- The foot of a six-legged toy beetle that stands on a table.
- It plugs into the end of a leg. The socket is an oval bore, 3.14 by 3.4 and at least 6.2 deep, flared to 3.8 at the widest of its mouth. The leg's end is 5.5 across with two flats 5 apart.
- The owner sets the leg angles by hand, so they are never quite equal, yet all six feet should touch the table.
- The foot must stay as set, and pull out by hand.
- Standing load is up to 0.15 N; careless handling puts 3 N sideways on the tip.
- Children from eight up handle it, so there may be no sharp point.
- It should look like an insect's claw, about 20 long.
- 300,000 a year.

Uneven legs need feet of adjustable height. The claw sweeps in an S, so its tip lies 6 to one side of the shank, and twisting it in the socket raises or lowers the foot.

It is one ABS moulding, parted in the plane of the curve. Every section is round, so it leaves the mould without slides, eight at a time.

The shank is 3.2 across and 4.5 long, 0.06 tight across the oval's narrow way. Only the first 2.5 grip; beyond that it tapers. The claw's root is 4 across, so it covers the 3.8 mouth and stops against the leg's end.

From there it thins over 18 mm to a ball of 0.75 radius, blunt enough to handle, though the sharp-point test is still to be done. With 3 N on the tip the stress peaks near the thin end, at about 3 × 4.4 / 0.57 = 23 MPa. The shank sees 3 × 18.8 / 3.2 = 18 MPa, and ABS yields near 42.

CAD program (build123d, mm):

```python
"""Claw."""

from math import cos, radians, sin
from build123d import *

RELIEF = 0.1  # the shank tapers this much a side beyond its land
LEAD_IN = 0.3
BAR_D = 3.2
SHANK = 4.5
SHANK_LAND = 2.5  # the length that grips, from the socket's mouth
CLAW = [(0, 0, 2), (3.6, 0.1, 1.9), (7.2, 1.2, 1.7), (10.8, 3.7, 1.3), (14.4, 5.6, 0.9), (18, 6, 0.75)]
CLAW_TIP_HEADING = 2


def peg(plane, diameter, length, land):
    """A shank standing on the plane: its gripping land, a slight taper and its lead-in."""
    r = diameter / 2
    with BuildSketch(Plane(plane.origin, plane.x_dir, -plane.y_dir)) as section:
        Polygon((0, 0), (r, 0), (r, land), (r - RELIEF, length - LEAD_IN), (r - RELIEF - LEAD_IN, length), (0, length), align=None)
    revolve(section.sketch, Axis(plane.origin, plane.z_dir))


def heading(angle):
    return cos(radians(angle)), 0, sin(radians(angle))


rows = CLAW
tip_heading = CLAW_TIP_HEADING

with BuildLine() as spine:
    Spline(*[(x, 0, z) for x, z, _ in rows], tangents=[(1, 0, 0), heading(tip_heading)])
path = spine.line.edge()
places = [0, *(path.param_at_point((x, 0, z)) for x, z, _ in rows[1:-1]), 1]
with BuildPart() as horn:
    for place, (_, _, radius) in zip(places, rows):
        with BuildSketch(Plane(path @ place, (0, 1, 0), path % place)):
            Circle(radius)
    loft()
    tip = rows[-1][2]
    with BuildSketch(Plane(path @ 1, (0, 1, 0), (path % 1).cross(Vector(0, -1, 0)))):
        with BuildLine():
            CenterArc((0, 0), tip, 0, 90)
            Polyline((0, tip), (0, 0), (tip, 0))
        make_face()
    revolve(axis=Axis(path @ 1, path % 1))
    peg(Plane((0, 0, 0), (0, 1, 0), (-1, 0, 0)), BAR_D, SHANK, SHANK_LAND)

result = horn.part
```
